This part rises from the deck of a microscope's stand and holds lamp and condenser over the stage. Measure from the optical axis (x right, y rear) and the deck (z = 0).

- Deck: ends at y = 190; M5 threads at (±22, 160) and (±22, 171); lamp wires emerge at (0, 168) and stay hidden.
- Condenser: hangs at z = 167.5 on M3 screws at (0, 24) and (±21, −12).
- Lamp: stands at z = 191 on M3 screws at (±30, 0) and (0, 30), its cover on one at (0, 90). Beam 30 mm wide.
- Filter drawer: 38 wide, 10.5 high, slides in from the front to y = 21. Two sprung nubs, 39.6 across, click in at y = −15.
- Stage: a bar moves back to y = 135.5 between z = 30 and 49.

Someone may lift the whole 14 kg by the front end. We make 1,000 a year.

A tall, curved, hollow shape at 1,000 a year suits sand casting: A356 over one core, with its seats milled before it is painted. The mould parts on the middle plane with 1.2° of draft, and the side walls are about 5 mm. The hollow hides the wires. An opening in the back, with a rebate for a sheet cover, gives access to them and to the foot's screws.

Lifting by the front end loads those screws most. The arm tips about the foot's rear edge, 30 mm behind the front pair and 228 mm behind the arm's tip. If that pair held alone, each would take 137 × 228 / (2 × 30) = 521 N, or 37 MPa in M5.

The front end is solid, 23.5 mm deep. An 11 mm channel in its top, 38.6 wide, takes the drawer, with two shallow pockets for the nubs. That leaves 12.5 mm below, so the condenser's 9 mm deep threads stop short of the channel.

The front of the upright curves back at the stage's height, and the moving bar clears it by over 4 mm.

The part in build123d (millimetres):

```python
"""Lamp arm. Here z counts from the bench, so the deck lies at z = 228; x and y are from the optical axis."""

from functools import cache
from math import radians, tan
from build123d import *

DECK = 228
WALL = 5
SEAM = 0.5  # half the gap between a cover and its cast rebate
DRAFT = 1.2  # of the castings, from the parting at x = 0
ARM_SCREWS = [(s * 22, y) for y in (160, 171) for s in (1, -1)]
LOOM = (0, 168)
ARM_UNDER = 396
ARM_TOP = 419
ARM_HALF = 55.5
NOSE_R = 38.5
SWEEP_Y, SWEEP_Z, SWEEP_R = -390, 91, 596  # the arc of the back of arm and lamp cover
LID_ANGLE, LID, LID_T = 23.5, (-96, 45, 96, 33), 1.5  # the back cover's middle, and its ends and half widths along the chord
LID_SCREWS = [(s * x, a) for x, a in ((39.5, -8.5), (34, 0), (28.5, 8.5)) for s in (1, -1)]  # x, angle from the middle
LAMP_SCREWS, MOUNT_SCREWS = [(30, 0), (-30, 0), (0, 30)], [(0, 24), (21, -12), (-21, -12)]
COVER_SCREW = (0, 90)
DRAWER_Z, DRAWER_W, DRAWER_END = 408, 38, 21
WAY_W = DRAWER_W + 0.6
NUB_Y = -15
NUB = 0.5
CUT = Mode.SUBTRACT
FOOT, TOP_END = (Align.CENTER, Align.CENTER, Align.MIN), (Align.CENTER, Align.CENTER, Align.MAX)
LID_AT = Pos(0, SWEEP_Y, SWEEP_Z) * Rot(LID_ANGLE, 0, 0) * Pos(0, SWEEP_R, 0) * Rot(-90, 0, 0) * Rot(0, 0, 180)
UP = (0, 0, 1)
DOWN = (0, 0, -1)
RIGHT = (1, 0, 0)


def at(x, y, z, way=UP):
    """A place whose z points along way."""
    return Location(Plane((x, y, z), (0, 1, 0) if abs(way[0]) == 1 else (1, 0, 0), way))


def holes(d, depth, places, head=None, sink=False):
    """Holes that go down from each place; head: a counterbore's size and depth; sink: for a countersunk screw."""
    with Locations(*places):
        Cylinder(d / 2, depth, align=TOP_END, mode=CUT)
        if head:
            Cylinder(head[0] / 2, head[1], align=TOP_END, mode=CUT)
        if sink:
            Cone(d / 2, sink / 2, (sink - d) / 2, align=TOP_END, mode=CUT)


def block(x0, x1, y0, y1, z0, z1, r=0, mode=Mode.ADD, taper=0):
    with BuildSketch(Plane.XY.offset(z0)) as s:
        with Locations(((x0 + x1) / 2, (y0 + y1) / 2)):
            RectangleRounded(x1 - x0, y1 - y0, r) if r else Rectangle(x1 - x0, y1 - y0)
    extrude(s.sketch, z1 - z0, taper=taper, mode=mode)


def sweep_back(inset=0, draft=0):
    fall = 70 * tan(radians(draft))
    with BuildSketch(Plane.XY.offset(SWEEP_Z)) as s:
        Polygon((70, SWEEP_Y), (-70, SWEEP_Y), *[(x, SWEEP_Y - SWEEP_R + inset + fall * (abs(x) / 70 - 0.4)) for x in (-70, 0, 70)], align=None)
    return revolve(s.sketch, Axis((0, SWEEP_Y, SWEEP_Z), RIGHT), mode=Mode.PRIVATE)


def nose_plan(z, r):
    with BuildSketch(Plane.XY.offset(z)) as s:
        with BuildLine():
            ThreePointArc((-r, 0), (0, -r), (r, 0))
            Polyline((r, 0), (r, 220), (-r, 220), (-r, 0))
        make_face()
    return s.sketch.face()


def throat(grow):
    """The free space under the arm."""
    with BuildSketch(Plane.YZ) as s:
        with BuildLine():
            ThreePointArc((147 + grow, DECK - 10), (131 + grow, 317), (101 + grow, ARM_UNDER + grow))
            Polyline((101 + grow, ARM_UNDER + grow), (-70, ARM_UNDER + grow), (-70, DECK - 10), (147 + grow, DECK - 10))
        make_face()
        fillet(s.vertices().sort_by_distance((101, ARM_UNDER))[0], 28 + grow)
    return s.sketch.face()


def lid_shape(inset, depth, proud=0):
    y0, w0, y1, w1 = LID
    with BuildPart() as p:
        with BuildSketch(Plane.XY.offset(-25)) as s:
            Polygon((inset - w0, y0 + inset), (w0 - inset, y0 + inset), (w1 - inset, y1 - inset), (inset - w1, y1 - inset), align=None)
            fillet(s.vertices(), 4)
        extrude(amount=40)
        with Locations(at(0, 0, -SWEEP_R, RIGHT)):
            Cylinder(SWEEP_R + proud, 200, mode=Mode.INTERSECT)
            Cylinder(SWEEP_R - depth, 200, mode=CUT)
    return p.part


def lid_screws():
    return [Pos(x, 0, -SWEEP_R) * Rot(-a, 0, 0) * Pos(0, 0, SWEEP_R) for x, a in LID_SCREWS]


@cache
def arm_outside(stock=0):
    with BuildPart() as p:
        sections = [nose_plan(DECK, ARM_HALF), nose_plan(320, 45), nose_plan(ARM_TOP, NOSE_R)]
        loft(sections)
        for end, way in ((sections[0], DOWN), (sections[-1], UP)) if stock else ():
            extrude(end, stock, dir=way)
        add(sweep_back(0, DRAFT), mode=Mode.INTERSECT)
        for s in (1, -1):
            loft([throat(-0.3), Pos(s * 70, 0, 0) * throat(1.2)], mode=CUT)
        fillet([e for e in p.edges() if e.bounding_box().size.Z > 150 and e.center().Y > 140 and abs(e.center().X) > 30], 3)
        with Locations((0, 0, ARM_UNDER - 0.5 - stock)):
            Cylinder(37, 3 + stock, align=FOOT)
    return p.part


@cache
def arm_room():
    with BuildPart() as p:
        loft([nose_plan(DECK + 11, ARM_HALF - WALL - 1), nose_plan(320, 45 - WALL), nose_plan(ARM_TOP - 9, NOSE_R - WALL)])
        add(sweep_back(8), mode=Mode.INTERSECT)
        extrude(throat(WALL + 0.5), 70, both=True, mode=CUT)
        block(-60, 60, -60, 38, DECK, ARM_TOP, mode=CUT)
        add([LID_AT * lid_shape(10, 12, 3), LID_AT * lid_shape(-SEAM, LID_T, 2)])
    return p.part


def nubs(r):
    """The centres of two rounds of radius r that reach as far as the drawer's nubs."""
    return [(s * (WAY_W / 2 + NUB - r), NUB_Y) for s in (1, -1)]


with BuildPart() as p:
    add(arm_outside())
    add(arm_room(), mode=CUT)
    block(-WAY_W / 2, WAY_W / 2, -60, DRAWER_END, DRAWER_Z, ARM_TOP + 1, 5.5, CUT)
    holes(6, ARM_TOP - DRAWER_Z, [Pos(x, y, ARM_TOP) for x, y in nubs(2.8)])
    holes(32, 25, [Pos(0, 0, ARM_TOP)])
    holes(3, 8, [Pos(x, y, ARM_TOP) for x, y in LAMP_SCREWS])
    holes(3, 12, [Pos(*COVER_SCREW, ARM_TOP)])
    holes(10, 12, [Pos(0, 60, ARM_TOP)])
    holes(3, 9, [at(x, y, ARM_UNDER - 0.5, DOWN) for x, y in MOUNT_SCREWS])
    holes(5.5, 18, [Pos(x, y, DECK + 17) for x, y in ARM_SCREWS], (10, 8))
    holes(12, 11, [at(*LOOM, DECK, DOWN)])
    holes(3, 10, [LID_AT * place for place in lid_screws()])

result = p.part
```
